This part fastens a drone's sloping leg under its centre plate, at the right front and the left rear. x is measured from the frame's centreline, y from the middle of the part's top face, z from the plate's underside.

- Leg: tube 18 x 1.5 mm. Its end is centred at (112.8, -5.1, -16), and it runs down along (0.414, -0.276, -0.868). It is one piece with the skid and the skid's other leg, which rakes the opposite way.
- A 4.1 mm hole crosses the leg 13 mm from its end, along (0.903, 0, 0.431).
- Plate: 3.4 mm holes at x = 104 and 116, y = -8.3 and 5.7. M3 screws come from above and reach 7 mm below the plate.
- The battery needs the space inside x = 90.
- The leg must not rattle, and should come out for repair.
- In a hard landing the leg can pass on about 70 N m before it bends.
- 400 a year.

The leg leans two ways, so I let the block lean with it. A 6061 extrusion gives the section, upright inside and parallel to the leg outside, and slanting saw cuts, 26 mm apart, give the second lean. Only bore, slit and screw holes remain to be machined.

The 18.1 mm bore ends in a floor for the leg's end and holds about 28 mm of leg. A 1.5 mm slit, 5 mm inboard of the leg's axis, frees a cheek, about 6 mm thick at its root. One M4 cross bolt draws this onto the tube and also passes through the leg's hole, so it clamps and locks at once.

The slit is inboard because of the hard landing. The leg then presses outboard at the bore's mouth, 32 mm below its end, with 70 / 0.032 = 2.2 kN. A cheek on that side would take this 33 mm from the slit's end, with the bolt at 14.5 mm, and pull the bolt with 2.2 x 33 / 14.5 = 5 kN. A stainless M4 yields at about 4 kN, and the cheek itself would come near its yield. Here the solid side takes the push. Its section modulus at the leg's end is about 580 mm3, so it sees 70,000 / 580 = 120 MPa, half the yield of 6061-T6. The cheek gets only the push of the leg's end, 2 mm from the slit's end, which adds 2.2 x 2 / 14.5 = 0.3 kN to the bolt's pull, so a stainless M4 will do. The mirrored sockets at the other two corners need the same slit.

Four M3 threads, 8 mm deep, take the screws from above. The skid's two legs spread, so neither slides out of a fixed socket: for repair the sockets are unscrewed from the plate, come away on their legs, and then slide off. The top face is 20 mm wide, so at 70 N m the two far screws, 16 mm from the edge, take 70 / (2 x 0.016) = 2.2 kN each. That is about the yield of a stainless M3, so this joint needs a test.

The part in build123d (millimetres):

```python
"""Leg socket B."""

import math
from build123d import *

ARM_Z = 410  # arm axes above the floor
CLEAR = {2.5: 2.9, 3: 3.4, 4: 4.5, 6: 6.4}
PITCH = {2.5: 0.45, 3: 0.5, 4: 0.7, 6: 1}
PLATE_T = 1.5
PLATE_GAP = 45
SKID_D = 18
SKID_HALF_TRACK, SKID_CORNER_U, SKID_TOP_V = 285, 240, 400
SPLAY, RAKE = 25.5, 16
LEG_BOLT_DOWN = 13
SOCKET_X, SOCKET_Z, SOCKET_WALL, SOCKET_L, SOCKET_BORE = 100, 346, 13.5, 26, 18.1
SLIT_W, SOCKET_SLIT_IN, SOCKET_SLIT_PAST = 1.5, 5, 2  # the slit frees a cheek, which the cross bolt draws onto the leg; it is inboard, as a hard landing presses the leg outboard at the bore's mouth
SOCKET_SCREW_XS, SOCKET_SCREW_Y, SOCKET_THREAD = (104, 116), 7, 8
BASE = (Align.CENTER, Align.CENTER, Align.MIN)
HUNG = (Align.CENTER, Align.CENTER, Align.MAX)


def sin(angle):
    return math.sin(math.radians(angle))


def cos(angle):
    return math.cos(math.radians(angle))


def tan(angle):
    return math.tan(math.radians(angle))


def blind_hole(d, depth):
    """A hole from z = 0 down to depth, with the drill's point below it."""
    with BuildPart(mode=Mode.PRIVATE) as hole:
        with BuildSketch(Plane.XZ):
            Polygon((0, 0), (0, -depth - d / 2 * tan(20)), (d / 2, -depth), (d / 2, 0), align=None)
        revolve(axis=Axis.Z)
    return hole.part


def tapped_hole(d, thread, drilled=None):
    """A blind tapped hole from z = 0 down, as a rule drilled three pitches past its thread."""
    with BuildPart(mode=Mode.PRIVATE) as hole:
        add(blind_hole(d - PITCH[d], drilled or thread + 3 * PITCH[d]))
        Cylinder(d / 2, thread, align=HUNG)
    return hole.part


LOWER_TOP = ARM_Z - PLATE_GAP / 2
LOWER_Z = LOWER_TOP - PLATE_T
SKID_PLANE = Plane((SKID_HALF_TRACK, 0, SKID_D / 2), x_dir=(0, 1, 0), z_dir=(cos(SPLAY), 0, sin(SPLAY)))  # the right skid
SKID_TOP_U = SKID_CORNER_U - SKID_TOP_V * tan(RAKE)
LEG_BOLT_U, LEG_BOLT_V = SKID_TOP_U + LEG_BOLT_DOWN * sin(RAKE), SKID_TOP_V - LEG_BOLT_DOWN * cos(RAKE)
LEG_TOP = SKID_PLANE.from_local_coords((SKID_TOP_U, SKID_TOP_V, 0))
LEG_WAY = (SKID_PLANE.from_local_coords((SKID_CORNER_U, 0, 0)) - LEG_TOP).normalized()  # down the right rear leg
SOCKET_LEAN = LEG_WAY.Y / -LEG_WAY.Z
SOCKET_Y = LEG_TOP.Y - (LOWER_Z - LEG_TOP.Z) * SOCKET_LEAN  # middle of a socket's top face
SOCKET_SCREW_YS = [side * SOCKET_SCREW_Y + SOCKET_THREAD / 2 * SOCKET_LEAN for side in (1, -1)]


def socket_section():
    """A leg socket seen from the front (x, z), with z = 0 under the lower plate."""
    outer = [LEG_TOP.X + SOCKET_WALL / cos(SPLAY) + (LEG_TOP.Z - z) * tan(SPLAY) for z in (LOWER_Z, SOCKET_Z + 2)]
    drop = SOCKET_Z - LOWER_Z
    return [(SOCKET_X, 0), (SOCKET_X, drop), (outer[1], drop), (outer[1], drop + 2), (outer[0], 0)]


def socket_places(hand):
    """In a socket's own frame: the floor of its bore, and its cross bolt's seat. hand 1 rakes toward +y."""
    shift = Vector(0, SOCKET_Y, LOWER_Z)
    floor, seat = LEG_TOP - shift, SKID_PLANE.from_local_coords((LEG_BOLT_U, LEG_BOLT_V, SOCKET_WALL)) - shift
    return Plane((floor.X, hand * floor.Y, floor.Z), z_dir=(LEG_WAY.X, hand * LEG_WAY.Y, LEG_WAY.Z)), Plane((seat.X, hand * seat.Y, seat.Z), z_dir=SKID_PLANE.z_dir)


def socket_slit_end():
    """In a socket's own frame: the outer face of its slit, on the line where this ends; y runs up the leg."""
    end = SKID_PLANE.from_local_coords((SOCKET_Y, SKID_TOP_V + SOCKET_SLIT_PAST, -SOCKET_SLIT_IN)) - Vector(0, SOCKET_Y, LOWER_Z)
    return Plane(end, x_dir=SKID_PLANE.x_dir, z_dir=SKID_PLANE.z_dir)


def make_leg_socket_a():  # right rear and left front
    floor, seat = socket_places(1)
    drop = SOCKET_Z - LOWER_Z
    with BuildPart() as socket:
        with BuildSketch(Plane.XZ):
            Polygon(*socket_section(), align=None)
        extrude(amount=2 * SOCKET_L, both=True)
        with BuildSketch(Plane.YZ):
            Polygon((SOCKET_L / 2, 0), (-SOCKET_L / 2, 0), (-SOCKET_L / 2 - drop * SOCKET_LEAN, drop), (SOCKET_L / 2 - drop * SOCKET_LEAN, drop), align=None)
        extrude(amount=SKID_HALF_TRACK, mode=Mode.INTERSECT)
        with Locations(floor):
            Cylinder(SOCKET_BORE / 2, -2 * drop, align=BASE, mode=Mode.SUBTRACT)
        with Locations(socket_slit_end()):
            Box(4 * SOCKET_L, 2 * SOCKET_L, SLIT_W, align=(Align.CENTER, Align.MAX, Align.MAX), mode=Mode.SUBTRACT)
        with Locations(seat):
            Cylinder(CLEAR[4] / 2, SOCKET_WALL, align=HUNG, mode=Mode.SUBTRACT)
            Cylinder(4 / 2, 4 * SOCKET_WALL, align=HUNG, mode=Mode.SUBTRACT)
        with Locations(*[(x, y) for x in SOCKET_SCREW_XS for y in SOCKET_SCREW_YS]):
            add(tapped_hole(3, SOCKET_THREAD), mode=Mode.SUBTRACT)
    return socket.part


with BuildPart() as socket:
    add(make_leg_socket_a())
    mirror(about=Plane.XZ, mode=Mode.REPLACE)

result = socket.part
```
